- Two of these hold a row of three ejector cartridges between a front and a rear housing, so that the set slides out of its bar as one.
- Cartridges: bodies 110 mm long and 19 mm across, side by side at 23 mm pitch. They need a few tenths of a millimetre of play lengthwise.
- Datum: the middle cartridge's axis. The rods lie at (11.5, 6) and (-11.5, -6) mm, parallel to it.
- Front housing: M4 thread, 10.5 mm deep, in its flat face.
- Rear housing: 16 mm thick, with a 4.5 mm hole. An M4 × 25 screw comes through it on a 1 mm sealing washer.
- Load: air at 6 bar on three 12 mm noses pushes the housings apart with 204 N.
- Hall air with cardboard dust is drawn past them; nobody oils them.
- 200 a year.

The rod's shoulders set the distance between the housings, so its length is the size that matters: 110.3 mm, which leaves the cartridges 0.3 mm of play however hard the screws are tightened.

It runs in the gap between two cartridges, 13 mm from either axis. At 6 mm thick it clears their bodies by 0.5 mm.

The front end is an M4 stub 8 mm long, with a 3 mm relief at the shoulder so that the shoulder seats flat. The rear end is tapped 10.5 mm deep, and the screw reaches 8 mm in. The relief is the weakest section: half of 204 N gives 102 / 7.1 mm² = 14 MPa, besides the tightening.

Bar of 303 turns easily and needs neither oil nor plating against rust. Only the ends are machined, and the rod is then tumbled.

The model, in CadQuery:

```python
"""Tie rod, drawn on its own axis: z = 0 is the front shoulder, and the rear end is up."""

import cadquery as cq

M4_D, M4_PITCH, M4_CORE = 4, 0.7, 3.3
RUN_ON = 2  # pitches of core hole under a blind thread
DRILL_POINT = 0.3  # height of a 118 degree point, in diameters
LEAD_IN = 0.5
CARTRIDGE_L = 110
TIE_D = 6
END_PLAY = 0.3
TIE_STUB, TIE_TAP, TIE_RELIEF_D, TIE_RELIEF_L = 8, 10.5, 3, 1.5
TIE_L = CARTRIDGE_L + END_PLAY


def drilled(d, depth):
    return (
        cq.Workplane("XZ")
        .polyline([(0, 0), (d / 2, 0), (d / 2, -depth), (0, -depth - DRILL_POINT * d)])
        .close()
        .revolve(360, (0, 0), (0, 1))
    )


def tapped(d, pitch, core, depth):
    thread = cq.Workplane("XY").circle(d / 2).extrude(-depth)
    return drilled(core, depth + RUN_ON * pitch).union(thread)


rod = (
    cq.Workplane("XZ")
    .polyline([
        (0, -TIE_STUB),
        (M4_D / 2 - LEAD_IN, -TIE_STUB),
        (M4_D / 2, LEAD_IN - TIE_STUB),
        (M4_D / 2, -TIE_RELIEF_L),
        (TIE_RELIEF_D / 2, -TIE_RELIEF_L),
        (TIE_RELIEF_D / 2, 0),
        (TIE_D / 2, 0),
        (TIE_D / 2, TIE_L),
        (0, TIE_L),
    ])
    .close()
    .revolve(360, (0, 0), (0, 1))
    .cut(tapped(M4_D, M4_PITCH, M4_CORE, TIE_TAP).translate((0, 0, TIE_L)))
)

result = rod
```
